Fitters tighten a plastic tube nut without a torque wrench. This ring sits under the nut, tells them by feel and sound when the joint is made, then stops the nut. Heights are from the shoulder it stands on.

- Seat: 39 mm across, up to 5; a relief of 36.2 from 5 to 9; then an M39 thread, over which the ring must go.
- Shoulder: notch 10 mm round, centred 24.7 off the axis, 2.8 deep, 45° counter-clockwise, seen from above, from the middle of one of two spanner flats. The flats are 41 apart and 4.5 high, and the jaw is 8 thick.
- Nut: pitch 2, clockwise; rim must stop at 8.5. Under the rim are 24 steps, 0.6 deep, from radius 21.7 outward, with lugs 1.2 deep beyond radius 23.2.
- Signal only in the last 0.5 mm, about 3 N at the nut's rim.
- A 46.4 mm hole must pass over the ring.
- No metal, no glue; 0 to 50 °C.
- 5,000 a year.

With no metal allowed, the spring has to be part of the ring. I mould it in ETFE, which is stiffer than PFA and bends without cracking.

Two arms, 21 mm long and 3 high, each carry a tooth. The teeth top out at 8.4, so steps 0.6 deep under a rim stopping at 8.5 touch them only in the last 0.5 mm. Bent that far, an arm strains about 0.6%, and the 1.2 slit beneath leaves it room. The step climbs a 55° ramp and pushes toward the arm's root; the 70° back lets the tooth snap up behind it. The arms stand out to 45.5 across, enough to meet the steps, clear of the deeper lugs and still inside the 46.4 hole.

A round key fills the notch and takes the torque. Two catches snap under the thread, 0.4 deep. Flats 41.2 apart make room for the jaw and leave a web of 0.95 mm.

The model, in CadQuery:

```python
"""Gauge ring."""

from math import radians, tan
import cadquery as cq

DRAFT = 0.6
FLATS = 41
NOTCH_D = 10
NOTCH_R = 24.7
NOTCH_ANGLE = 135
NUT_THREAD_D = 39
GAUGE_D, GAUGE_H, GAUGE_FLATS = 43, 8.5, FLATS + 0.2  # its flats lie within the spanner's play
GAUGE_PLAY, KEY_H = 0.3, 2.5
CATCHES, CATCH_W, CATCH_H, BARB = 2, 4, 1.5, 0.4  # snap under the body's thread
ARMS = 2  # one over each flat
ARM_D, ARM_L, ARM_Z, ARM_T, ARM_ROOT, SLIT = 45.5, 21, 4.2, 3, 1.5, 1.2
TOOTH_H, TOOTH_TOP, TOOTH_RAMP, TOOTH_BACK = 1.2, 0.4, 55, 70  # its steep back snaps up behind the step
GAUGE_BORE = NUT_THREAD_D + GAUGE_PLAY

bore, outer, end, top = GAUGE_BORE / 2, GAUGE_D / 2, ARM_L / 2, ARM_Z + ARM_T
crest = end - TOOTH_H / tan(radians(TOOTH_RAMP)) - TOOTH_TOP

ring = cq.Workplane("XY").circle(outer).extrude(GAUGE_H, taper=DRAFT)

# flats in line with the body's
flats = (
    cq.Workplane("XY")
    .rarray(1, GAUGE_FLATS + ARM_D, 1, 2)
    .rect(GAUGE_D, ARM_D)
    .extrude(ARM_Z)
)
ring = ring.cut(flats)

window = (
    cq.Workplane("XZ")
    .moveTo(-end, ARM_Z - SLIT)
    .rect(ARM_L + SLIT, GAUGE_H, centered=False)
    .extrude(ARM_D)
)
# click arm; its tooth stands square to it, so the step pushes toward the root
arm = (
    cq.Workplane("XZ")
    .polyline([
        (-end - ARM_ROOT, ARM_Z), (end, ARM_Z), (end, top), (crest + TOOTH_TOP, top + TOOTH_H),
        (crest, top + TOOTH_H), (crest - TOOTH_H / tan(radians(TOOTH_BACK)), top),
        (-end - ARM_ROOT, top),
    ])
    .close()
    .extrude(ARM_D)
)
for n in range(ARMS):
    turn = (0, 0, 0), (0, 0, 1), n * 360 / ARMS
    ring = ring.cut(window.rotate(*turn)).union(arm.rotate(*turn))

# the arms stand proud of the ring
ring = ring.intersect(cq.Workplane("XY").circle(ARM_D / 2).extrude(GAUGE_H, taper=DRAFT))

# bore
ring = ring.cut(cq.Workplane("XY").circle(bore).extrude(GAUGE_H, taper=DRAFT))

# the key keeps it from turning
key = (
    cq.Workplane("XY")
    .polarArray(NOTCH_R, NOTCH_ANGLE, 360, 1)
    .circle((NOTCH_D - GAUGE_PLAY) / 2)
    .extrude(-KEY_H)
    .intersect(cq.Workplane("XY").circle(outer).extrude(-KEY_H))
)
ring = ring.union(key)

tip, root = NUT_THREAD_D / 2 - BARB, bore + 0.2
catch = (
    cq.Workplane("XZ")
    .polyline([(root, GAUGE_H - CATCH_H), (root, GAUGE_H), (tip, GAUGE_H), (tip, GAUGE_H - 0.4)])
    .close()
    .extrude(CATCH_W / 2, both=True)
)
for n in range(CATCHES):
    ring = ring.union(catch.rotate((0, 0, 0), (0, 0, 1), n * 360 / CATCHES))

result = ring
```
